The lower sample tip of a spectrophotometer is raised and lowered by a hollow linear motor. You are designing the piece that carries the tip and is driven by the motor's nut.

Datum is the motor's top face, z up, all on one axis. The rotor nut is M6 x 0.5, from z = -31 to -16. The motor is 32 mm long. A lined guide bush, 5 mm bore, runs from z = 2.2 to 7.2. The tip is a 3.175 mm ferrule, 12 mm long, its face at z = 13 in the middle setting; a 1.2 mm fibre leaves its rear and must pass out below. A collar, 5 mm bore and 7 mm long, clamps on between z = -52.5 and -45.5 and stops rotation.

Travel is 1.3 mm up and 0.8 mm down. Users press the tip with 30 N; a spring pushes down on the collar with 6 N. Dilute bleach may reach it. 3,000 a year.

Tip, thread and guide must share an axis, so one turned piece does all three: a hollow screw, 59.5 mm long, in 303 stainless, which turns well and tolerates an occasional splash.

The M6 x 0.5 thread is 24 mm long. The nut is 15 mm and the travel 2.1 mm, so the nut stays full at both ends, with over 2 mm to spare.

Both stems are 4.97 mm. They run in the 5 mm bores, and they pass the nut, whose minor diameter is about 5.46 mm, so the piece screws in from below.

The tip sits 6 mm deep in a 3.2 mm seat and bottoms there, so the press doesn't rest on glue. The ledge under it is the tightest place: 30 N/3 mm² = 10 MPa. A 2.5 mm bore, made from both ends, passes the fibre.

The part in CadQuery (millimetres):

```python
"""Tip holder. Its lower end is at z = 0 here, which is 52.5 below the motor's top face in the middle setting."""

import cadquery as cq

TIP_L = 12
TIP_SEAT = 3.2
LEAD_D = 6
HOLDER_L = 59.5
THREAD_FROM = 16.5
THREAD_TO = 40.5
LEAD_SCREW = [(1.25, 0), (2.2, 0), (2.485, 0.3), (2.485, THREAD_FROM), (LEAD_D / 2, THREAD_FROM + 0.5), (LEAD_D / 2, THREAD_TO - 0.5), (2.485, THREAD_TO), (2.485, HOLDER_L - 0.3), (2.2, HOLDER_L),
              (TIP_SEAT / 2, HOLDER_L), (TIP_SEAT / 2, HOLDER_L - TIP_L / 2), (1.25, HOLDER_L - TIP_L / 2)]

result = cq.Workplane("XZ").polyline(LEAD_SCREW).close().revolve(360, (0, 0, 0), (0, 1, 0))
```
